Design the piston of a hand-lever pump that pushes 8 mL of mineral way oil a stroke from a 22 mm H8 aluminium bore at 15 bar, or 23 on a blocked line. Measured down from the bore's flat end, which stops the stroke, a 5 mm outlet drilling crosses at 2.7 mm, the parallel bore ends at 44.2 mm, and the lever's hardened nose, 5 mm in radius and 16 mm wide, bears at 62 mm at rest and 41 mm at full stroke, up to 3.2 mm off axis; beside the resting nose the lever rises 7.5 mm from the axis. At the stop the nose pushes 1.8 mm off axis with 200 N × 170 / 16.2 = 2.1 kN; the return spring, 12.5 mm across, 25.5 mm solid, bears in a 13.2 mm recess 1.5 mm deep in that end, and yearly need is 10,000.

The nose touches along a line, at √(2,100 × 115,000 / (π × 10.4 × 5)) = 1,200 MPa. The piston is therefore turned from C45, with its tail face induction-hardened and ground.

- **Tail:** 12 mm across, to carry the wandering nose yet clear the lever, which the 21.7 mm skirt would hit.
- **Crown:** 17 mm across and 3 mm high, so that a 2.5 mm gap keeps the outlet open at full stroke.
- **Length:** 41 mm, which sets the 21 mm stroke.
- **Spring pocket:** 31 mm deep. With the 1.5 mm recess it leaves the spring 32.5 mm, 7 mm clear of solid.
- **Seal:** a 2.5 mm O-ring in a 2.1 mm gap is squeezed 16%. It stops 8.8 mm short of the outlet drilling, whose edge would cut it.
- **Guide:** a 4 mm wide plastic ring in a second groove carries the nose's side thrust and keeps the skirt off the bore.

The model, in FreeCAD:

```python
"""Piston. Z runs up from the tail face at z = 0; the crown's top, at z = 41, meets the bore's flat end at full stroke."""

import FreeCAD as App
import Part
from FreeCAD import Vector

BORE = 22
SPRING_ROOM = 13.2
PISTON_D, PISTON_L, SKIRT_D, TAIL_D, TAIL_L, PISTON_POCKET = 21.96, 41, 21.7, 12, 8, 31  # 22 f7
TAIL_R, CROWN_D, CROWN_H, CROWN_LEAD = 1, 17, 3, 1
GROOVE_D = 17.8
GROOVE_W = 3.3
GROOVE_Z = 23.7
GUIDE_BORE, GUIDE_W, GUIDE_PLAY, GUIDE_Z = 19, 4, 0.2, 18  # the ring keeps the dry skirt off the bore
CHAMFER = 0.5


def turned(*outline):
    """A solid of revolution about Z from (radius, z) corners."""
    points = [Vector(x, 0, z) for x, z in outline]
    profile = Part.Face(Part.makePolygon(points + points[:1]))
    return profile.revolve(Vector(0, 0, 0), Vector(0, 0, 1), 360)


def make_ring(outer, inner, height):
    return Part.makeCylinder(outer / 2, height).cut(Part.makeCylinder(inner / 2, height))


r, skirt, tail, top = PISTON_D / 2, SKIRT_D / 2, TAIL_D / 2, PISTON_L - CROWN_H
piston = turned((0, 0), (tail - CHAMFER, 0), (tail, CHAMFER), (tail, TAIL_L), (skirt - CHAMFER, TAIL_L), (skirt, TAIL_L + CHAMFER),
                (skirt, GROOVE_Z), (r, GROOVE_Z), (r, top - CROWN_LEAD), (r - CHAMFER, top), (CROWN_D / 2, top),
                (CROWN_D / 2, PISTON_L), (0, PISTON_L))
tail_root = [e for e in piston.Edges
             if isinstance(e.Curve, Part.Circle)
             and abs(e.Curve.Radius - tail) < 1e-4
             and abs(e.Curve.Center.z - TAIL_L) < 1e-4]
piston = piston.makeFillet(TAIL_R, tail_root)
piston = piston.cut(make_ring(BORE + 1, GROOVE_D, GROOVE_W).translated(Vector(0, 0, GROOVE_Z)))
piston = piston.cut(make_ring(BORE + 1, GUIDE_BORE, GUIDE_W + GUIDE_PLAY).translated(Vector(0, 0, GUIDE_Z)))
piston = piston.cut(Part.makeCylinder(SPRING_ROOM / 2, PISTON_POCKET, Vector(0, 0, PISTON_L - PISTON_POCKET)))

result = piston
Part.show(result)
```
